A cable harness rises through a fixed steel sleeve in the base of a welding robot, and twists as the arm turns. This part keeps the harness off the steel. 300 a year.

- The sleeve stands upright, with a 55 mm bore. Heights count from its lower end; its upper end is at 134 mm, a flat ring 56 to 58 mm across.
- The harness is a round bundle 36 mm across. It twists 180 degrees either way and leans against both mouths, so it must meet neither steel nor a sharp edge there.
- Leave at least 5 mm free all round the bundle.
- After this part is in place, a lip seal for a 60 mm shaft is slid down over the sleeve's top.
- A clip that turns with the arm begins at 138.5 mm.
- The part must not creep along the sleeve or turn in it. The bore is dry.

The harness rubs in a dry bore for the life of the robot, so I want a slippery plastic that needs no grease. Acetal does that, and it turns cleanly from tube.

The wall is 2.2 mm, round a 51 mm bore. The outside is 55.4 mm, a 0.4 mm press in the sleeve. A press of 0.08 mm strains the plastic only 0.08 / 55 = 0.15%, about 4 MPa, but does not hold it for life. Acetal shrinks about 0.0001 per degree more than steel, or 0.0055 mm on this bore, so 15 degrees of cooling free such a liner, and half of that once the plastic has relaxed. Then it can turn and climb. The press of 0.4 mm strains the plastic 0.73%, about 20 MPa, a third of what acetal bears. If half of it relaxes, 0.2 mm is left, and 20 degrees of cooling take 0.11 mm. In the sleeve the bore closes to about 50.6 mm, which leaves 7.3 mm round the bundle. The lower end tapers over 2 mm so that it starts easily.

A collar 58 mm across and 3 mm thick rests on the sleeve's upper end and sets the depth. It stays under 60 mm, but a free lip is 1 to 2 mm smaller than its shaft, and can catch on a square top edge. So that edge has a chamfer 1 mm wide and 2.5 mm high, and the lip meets 56 mm first. The collar's top at 137 mm clears the turning clip by 1.5 mm. The liner stands 5 mm out of the lower end, so the bundle cannot reach the steel edge. Both mouths flare to 53 mm.

The liner is pressed in by the collar's top face. It bears on the sleeve with 20 x 2.2 / 27.5 = 1.6 MPa, so over 134 mm of bore, at a friction of 0.2, the end of the stroke takes about 7.4 kN. The face is 1.5 mm wide between flare and chamfer, and carries that at 29 MPa. A flare to 55 mm would leave it 0.5 mm, and 85 MPa would crush it.

The model, in build123d:

```python
"""J1 sleeve liner. The harness turns in its flared acetal bore, and touches no steel.
Heights count from the robot's foot: the sleeve's lower end is at 80."""

from build123d import *

LEAD = 0.5  # the lower end's taper, off the radius
SLEEVE_BORE = 55
SLEEVE_TOP = 214
SLEEVE_LINER_WALL, SLEEVE_LINER_PRESS, SLEEVE_LINER_COLLAR = 2, 0.4, 58  # half of the press comes on top of the wall
SLEEVE_LINER_CHAMFER = (1, 2.5)  # width and height, on the collar's top edge: it leads the seal's lip on
SLEEVE_LINER_Z = (75, 217)  # it stands out of both ends of the sleeve


def outline(points):
    """A face through corners (u, v) or (u, v, radius)."""
    face = Face(Wire.make_polygon([p[:2] for p in points]))
    for p in points:
        if len(p) > 2:
            face = face.fillet_2d(p[2], [face.vertices().sort_by_distance((p[0], p[1], 0))[0]])
    return face if face.normal_at().Z > 0 else -face


LINER_R = (SLEEVE_BORE / 2 - SLEEVE_LINER_WALL, (SLEEVE_BORE + SLEEVE_LINER_PRESS) / 2)
J1_SLEEVE_LINER = [(LINER_R[0] + 1, SLEEVE_LINER_Z[0]), (LINER_R[1] - LEAD, SLEEVE_LINER_Z[0]), (LINER_R[1], SLEEVE_LINER_Z[0] + 2), (LINER_R[1], SLEEVE_TOP),
    (SLEEVE_LINER_COLLAR / 2, SLEEVE_TOP), (SLEEVE_LINER_COLLAR / 2, SLEEVE_LINER_Z[1] - SLEEVE_LINER_CHAMFER[1]),
    (SLEEVE_LINER_COLLAR / 2 - SLEEVE_LINER_CHAMFER[0], SLEEVE_LINER_Z[1]), (LINER_R[0] + 1, SLEEVE_LINER_Z[1]),
    (LINER_R[0], SLEEVE_LINER_Z[1] - 5), (LINER_R[0], SLEEVE_LINER_Z[0] + 4)]
profile = J1_SLEEVE_LINER

with BuildPart() as part:
    with BuildSketch(Plane.XZ):
        add(outline(profile))
    revolve(axis=Axis.Z)

result = part.part
```
